This is the rear half of a measuring machine's hollow cross beam, 1,564 mm long, 255 deep and 320 high; the front half meets it at mid-depth, above and below. A carriage twists the closed beam with up to 112 N m, and between the legs, 1,344 mm apart, it may turn no more than 5 µrad. From the lower front edge at mid-length, as along/back/up: M10 screws pass down into the legs at ±602 and ±742/223, and are tightened from above; lines pass at 240/rear/70 (50 mm), ±672/175/bottom (50 mm) and ±672/175/top (20 mm). M5 screws hold a tray at -510, -190 and 130/rear/78, hoods at ±625 and ±715/rear/278, and stops at ±576/169 and 201/top. Inside the rear wall, M3 screws hold a board at 645 and 735/165 and 235 up, and M4 screws an air block at 554/83 and 626/97 and an earth tag at 590/200. Yearly: 60.

A closed box resists twist best, but it can't be folded from one sheet. So this half is a channel, laser cut from S235 and bent twice, with flanges that end at mid-depth for the weld.

The wall is 6 mm. The box then has a torsion constant of 4 × (249 × 314)² × 6 / 1,126 = 1.3 × 10⁸ mm⁴. Half the torque over 672 mm turns it 3.7 µrad, within the 5 allowed. At 3 mm it would turn twice as far and fail. In 6 mm an M5 thread also has 7.5 turns, so all 18 small threads are tapped straight into the sheet, without nuts.

The leg screws pass 11 mm holes in the lower flange. Above each is a 17 mm hole in the upper one, through which the 16 mm head and its key go in. The bends have a 9 mm inner radius.

CAD program (build123d, mm):

```python
"""Beam back."""

from typing import NamedTuple
from build123d import *

UP = (0, 0, 1)
RIGHT = (1, 0, 0)
FRONT = (0, -1, 0)
BACK = (0, 1, 0)
SIDES = (-1, 1)


def at(point, way=UP, x=None):
    """A place whose z points along way."""
    return Location(Plane(point, x_dir=x, z_dir=way))


class Screws(NamedTuple):
    """A pattern of like screws. Each place is the face under a head; grip is what the screw passes before its thread."""

    head: str
    d: int
    length: int
    grip: float
    places: list

    def on(self, *frames):
        return self._replace(places=[frame * place for frame in frames for place in self.places])

    def within(self, frame):
        return self.on(frame.inverse())


def screws(d, length, grip, way, points, head="Cap"):
    return Screws(head, d, length, grip, [at(point, way) for point in points])


PITCH = {2: 0.4, 3: 0.5, 4: 0.7, 5: 0.8, 6: 1, 8: 1.25, 10: 1.5, 24: 3}
CLEARANCE = {3: 3.4, 4: 4.5, 5: 5.5, 6: 6.6, 8: 9, 10: 11}
CAP_HEAD = {3: (5.5, 2.5), 4: (7, 3), 5: (8.5, 4), 6: (10, 5), 8: (13, 6), 10: (16, 8)}  # across, key
THIN, MEDIUM, SHEET, PLATE = 1.5, 2, 3, 6
BEND_RADIUS = {THIN: 2, MEDIUM: 2.5, SHEET: 4, PLATE: 9}
GROMMETS = {"Small grommet": (12, PLATE), "Medium grommet": (20, PLATE), "Large grommet": (50, PLATE), "Skirt grommet": (50, THIN)}  # hole, wall
BRIDGE_Y = 1180
STOP_ANGLE_SCREWS = screws(5, 12, PLATE, FRONT, [(s * 16, -PLATE, -36) for s in SIDES])
TABLE_TOP = 650
MANIFOLD_SCREWS = screws(4, 16, 9, UP, [(s * 36, s * 7, 9) for s in SIDES])
EARTH_SCREW = screws(4, 8, 1, UP, [(0, 0, 1)], "Button")
LINK_BOARD = (100, 80)
BOARD_INSET = 5


def board_holes(size):
    return [(s * (size[0] / 2 - BOARD_INSET), t * (size[1] / 2 - BOARD_INSET)) for s in SIDES for t in SIDES]


def standoffs(size):
    return screws(3, 6, 0, UP, [(x, y, 0) for x, y in board_holes(size)])


LEG_X = 672
LEFT_LEG, RIGHT_LEG = (Pos(s * LEG_X, BRIDGE_Y, TABLE_TOP) for s in SIDES)
TOE = -355
HEM = 18
LEG_TOP = 1150
LEG_FRONT = [(TOE, HEM), (TOE, 88), (-195, 138), (-60, 138), (-60, LEG_TOP)]
LEG_CAP_T = 14.5
BEAM_SEAT_T = 5.5
LEG_GAP = 10
BEAM_HALF, BEAM_D, BEAM_H, BEAM_FRONT = 782, 255, 320, -65
BEAM = Pos(0, BRIDGE_Y + BEAM_FRONT, TABLE_TOP + LEG_TOP + LEG_GAP)
LEG_CAP_AT = Pos(0, LEG_FRONT[-1][0] + SHEET, LEG_TOP + LEG_GAP - BEAM_SEAT_T - LEG_CAP_T)
LEG_SCREWS = screws(10, 25, BEAM_SEAT_T + PLATE, UP, [(s * 70, y, LEG_CAP_T + BEAM_SEAT_T + PLATE) for s in SIDES for y in (17, 215)])
LEG_SCREW_ACCESS = CAP_HEAD[LEG_SCREWS.d][0] + 1
BEAM_SCREWS = LEG_SCREWS.on(LEFT_LEG * LEG_CAP_AT, RIGHT_LEG * LEG_CAP_AT)
TOP_WAY_HALF = 590
STOP_HOOD_SCREWS = {s: screws(5, 12, SHEET, BACK, [(s * x, BEAM_D + SHEET, -42) for x in (35, 125)]) for s in SIDES}
STOP_HOODS = {s: Pos(s * TOP_WAY_HALF, 0, BEAM_H) for s in SIDES}
X_STOP_X, X_STOP_Y = 540, 185
X_STOPS = [at((s * X_STOP_X, X_STOP_Y, BEAM_H), (-s, 0, 0), (0, s, 0)) for s in SIDES]
X_TRAY_AT = Pos(-190, BEAM_D, 30)
X_TRAY_SCREWS = screws(5, 12, SHEET, BACK, [(x, SHEET, 48) for x in (-320, 0, 320)])
BEAM_PORT, LEG_PORT = (240, 70), 175  # cable ways
TRUNK_PORTS = [at((BEAM_PORT[0], BEAM_D, BEAM_PORT[1]), BACK), *(Pos(s * LEG_X, LEG_PORT, PLATE) for s in SIDES)]
SWITCH_PORTS = [Pos(s * LEG_X, LEG_PORT, BEAM_H) for s in SIDES]
BEAM_BOARD_AT, BEAM_MANIFOLD_AT, BEAM_EARTH_AT = (at((x, BEAM_D - PLATE, z), FRONT, RIGHT) for x, z in ((690, 200), (590, 90), (590, 200)))


def rod(d, z0, z1, mode=Mode.ADD):
    with Locations((0, 0, (z0 + z1) / 2)):
        Cylinder(d / 2, abs(z1 - z0), mode=mode)


def bore(d, z0, z1, *places):
    with Locations(*(places or [Pos()])):
        rod(d, z0, z1, Mode.SUBTRACT)


def folded(path, t, span, plane, radius=None):
    """Sheet that is bent along a path; the metal lies to the left of it."""
    path, radius = [Vector(p) for p in path], radius or BEND_RADIUS[t]
    ways = [(b - a).normalized() for a, b in zip(path, path[1:])]
    turns = list(zip([ways[0], *ways], [*ways, ways[-1]]))
    beside = [p + Vector(-(a + b).Y, (a + b).X) * (t / (1 + a.dot(b))) for p, (a, b) in zip(path, turns)]
    with BuildSketch(plane.offset(span[0])) as profile:
        Polygon(*path, *reversed(beside), align=None)
        for near, far, (a, b) in list(zip(path, beside, turns))[1:-1]:
            outer, inner = (near, far) if a.cross(b).Z > 0 else (far, near)
            fillet(profile.vertices().sort_by_distance(inner)[0], radius)
            fillet(profile.vertices().sort_by_distance(outer)[0], radius + t)
    extrude(profile.sketch, amount=span[1] - span[0], dir=plane.z_dir)


def clear(*patterns, sink=0):
    """Clearance holes, counterbored by sink."""
    for pattern in patterns:
        bore(CLEARANCE[pattern.d], -pattern.grip - 0.1, 0.1, *pattern.places)
        if sink:
            bore(CAP_HEAD[pattern.d][0] + 1, 0, sink, *pattern.places)


def thread(d, depth, *places):
    """Blind tapped holes, down from each place; the tap drill goes three pitches further."""
    bore(d, -depth, 0, *places)
    bore(d - PITCH[d], -depth - 3 * PITCH[d], 0, *places)


def tap(*patterns, through=0):
    """Tapped holes for screws: blind, or through so much metal."""
    for pattern in patterns:
        mouths = [place * Pos(0, 0, -pattern.grip) for place in pattern.places]
        if through:
            bore(pattern.d, -through - 0.1, 0.1, *mouths)
        else:
            thread(pattern.d, pattern.length - pattern.grip + 2 * PITCH[pattern.d], *mouths)


def grommet_holes(name, places):
    bore(GROMMETS[name][0], -GROMMETS[name][1], 0, *places)


def beam_half(path):
    """A channel with the holes for the leg screws, and for the driver above them."""
    with BuildPart() as half:
        folded(path, PLATE, (-BEAM_HALF, BEAM_HALF), Plane.YZ)
        clear(BEAM_SCREWS.within(BEAM))
        bore(LEG_SCREW_ACCESS, BEAM_H - 2 * PLATE, BEAM_H, *BEAM_SCREWS.within(BEAM).places)
    return half.part


with BuildPart() as back:
    add(beam_half([(BEAM_D / 2, 0), (BEAM_D, 0), (BEAM_D, BEAM_H), (BEAM_D / 2, BEAM_H)]))
    grommet_holes("Large grommet", TRUNK_PORTS)
    grommet_holes("Medium grommet", SWITCH_PORTS)
    tap(X_TRAY_SCREWS.on(X_TRAY_AT), standoffs(LINK_BOARD).on(BEAM_BOARD_AT), MANIFOLD_SCREWS.on(BEAM_MANIFOLD_AT), EARTH_SCREW.on(BEAM_EARTH_AT),
        STOP_ANGLE_SCREWS.on(*X_STOPS), *(STOP_HOOD_SCREWS[s].on(STOP_HOODS[s]) for s in SIDES), through=PLATE)

result = back.part
```
